Design the right-hand side wall of a robot's ring finger, one a year. Its partner stands opposite, with 12 mm between them.

Measure from the finger joint's axis, up toward the tip. On the axis sits a flanged bearing, 4 × 7 × 2.5 mm, flange 8.2 × 0.6 mm; its inner face must be level with the wall's. A hub between the two bearings keeps them from moving inward. A plastic bush of 5.5 mm outside diameter, the anchor of a coupling rod, sits 7.5 mm above the axis.

A spacer between the walls takes an M2 screw 13.5 mm below the axis; its ears rest on the walls' back edges, 7.5 mm behind the axis. At the foot the wall stands on a shelf 50.5 mm below the axis, against a block with a 2.5 mm dowel 47.5 mm down and M2 screws 4 mm either side. A key pushes the fingertip back with 5 N, up to 90.5 mm above the dowel. Nothing may snag on the outside.

A flat plate does all of this, so I mill it from 6061-T6 plate. It is 2.5 mm thick, the bearing's width, which brings the bearing flush on both faces. The flange lies in a recess on the inside and the hub stands against the bearing, so it is trapped without a clip.

The plate is 15 mm wide, which puts its back edge under the spacer's ears. It ends in a round head 11.5 mm above the axis, leaving 1.25 mm of metal over the anchor's bore.

The key bends the foot with 5 × 0.0905 = 0.45 N·m. Through the dowel hole and both countersinks about 61 mm³ of section modulus remains. One plate alone would see 7.4 MPa.

All M2 screws are countersunk and the outer rim has a 0.5 mm chamfer. The dowel hole is reamed to 2.52 mm, so the plate slips onto the pin. A 1.6 mm hole also stands in front of the bearing.

The part in build123d (millimetres):

```python
"""Ring plate right."""

from math import hypot
from build123d import *

CLEAR = {2: 2.2, 2.5: 2.7, 3: 3.4, 4: 4.5, 5: 5.5}
SINK = 2.25  # a countersink's diameter, in screw diameters: ISO 10642
LEAD_IN = 0.3
PLATE_BREAK = 0.5
GAP, PLATE_T = 6, 2.5  # from the middle plane to a side wall; the wall
OUTER = GAP + PLATE_T
BEARING_D = 7
FLANGE_T = 0.6
BEARING_SEAT = BEARING_D - 0.01  # K7: a tighter seat would take up so small a bearing's own play
FLANGE_BORE = 8.5  # the bearing's flange lies flush in the wall's inside
PULLEY_W = 3.2
LINK_T = 4
LINK_X1 = -PULLEY_W / 2
LINK_X = LINK_X1 - LINK_T / 2
MOUNT_SCREW_Z = -10
MOUNT_SCREWS = [(y, MOUNT_SCREW_Z) for y in (-4, 4)]
PLATE_W, PLATE_HEAD, PEG_Y, PEG_D = 15, 11.5, -5.8, 1.6
WEB_Z0 = -15.5
WEB_Z1 = -11.5
WEB_Z = (WEB_Z0 + WEB_Z1) / 2
OUTER_L = 53
NOTCH_Z = 24
NOTCH_Y = -0.5
NOTCH_FILLET = 1.7
RING_L = 80.5
RING_END = 30
ROOT_EDGE, ROOT_PITCH = 3, 4  # a side plate's foot has a dowel between two screws
ROOT_DOWEL_SLIP = 2.52
ANCHOR_Z = 7.5
BUSH_D = 5.5


def on_x(x, side=1):
    """Places for holes in a face at x that looks along side * X, by their (y, z)."""
    return lambda *spots: Locations(*[Plane((x, y, z), z_dir=(side, 0, 0)) for y, z in spots])


def reamed(d, depth):
    CounterSinkHole(d / 2, d / 2 + LEAD_IN, depth, 90)


def countersunk(d, depth):
    CounterSinkHole(CLEAR[d] / 2, SINK * d / 2, depth, 90)


def bearing_seat(depth, flange_bore=FLANGE_BORE):
    Hole(flange_bore / 2, FLANGE_T)
    with Locations((0, 0, -FLANGE_T)):
        reamed(BEARING_SEAT, depth - FLANGE_T)


def corners(sketch, *spots):
    return [min(sketch.vertices(), key=lambda v: hypot(v.X - x, v.Y - y)) for x, y in spots]


def rim(part, x):
    """The outline of the face that lies at x."""
    return min(part.faces().filter_by(Axis.X), key=lambda f: abs(f.center().X - x)).outer_wire().edges()


def root_spots(notched):
    """The dowel and the two screws in a side plate's foot, from its lower end: up a notched plate's leg, or across the others."""
    return [(-LINK_X, ROOT_EDGE + (1 + k) * ROOT_PITCH) if notched else (k * ROOT_PITCH, ROOT_EDGE) for k in (0, -1, 1)]


def plate_holes(length, notched):
    """A side plate's dowel, and its screws into the spacer and the block at the foot."""
    dowel, *screws = [(y, z - length) for y, z in root_spots(notched)]
    return dowel, [(0, WEB_Z), *screws]


side = 1
length = RING_L - RING_END
notched = False
anchor = True

dowel, screws = plate_holes(length, notched)
with BuildPart() as plate:
    with BuildSketch(Plane.YZ.offset(side * GAP)) as outline:
        with Locations((0, PLATE_HEAD - PLATE_W / 2)):
            Circle(PLATE_W / 2)
            Rectangle(PLATE_W, length + PLATE_HEAD - PLATE_W / 2, align=(Align.CENTER, Align.MAX))
        if notched:
            with Locations((NOTCH_Y, NOTCH_Z - OUTER_L)):
                Rectangle(PLATE_W, length, align=Align.MAX, mode=Mode.SUBTRACT)
            fillet(corners(outline, (NOTCH_Y, NOTCH_Z - OUTER_L)), NOTCH_FILLET)
    extrude(amount=side * PLATE_T)
    chamfer(rim(plate, side * OUTER), PLATE_BREAK)
    inside, outside = on_x(side * GAP, -side), on_x(side * OUTER, side)
    with inside((0, 0)):
        bearing_seat(PLATE_T)
    with inside(dowel):
        reamed(ROOT_DOWEL_SLIP, PLATE_T)
    with outside(*screws):
        countersunk(2, PLATE_T)
    if side < 0:
        with outside(*MOUNT_SCREWS):
            Hole(2 / 2, PLATE_T)
    else:
        with outside((PEG_Y, 0)):
            Hole(PEG_D / 2, PLATE_T)
        if anchor:
            with outside((0, ANCHOR_Z)):
                reamed(BUSH_D, PLATE_T)

result = plate.part
```
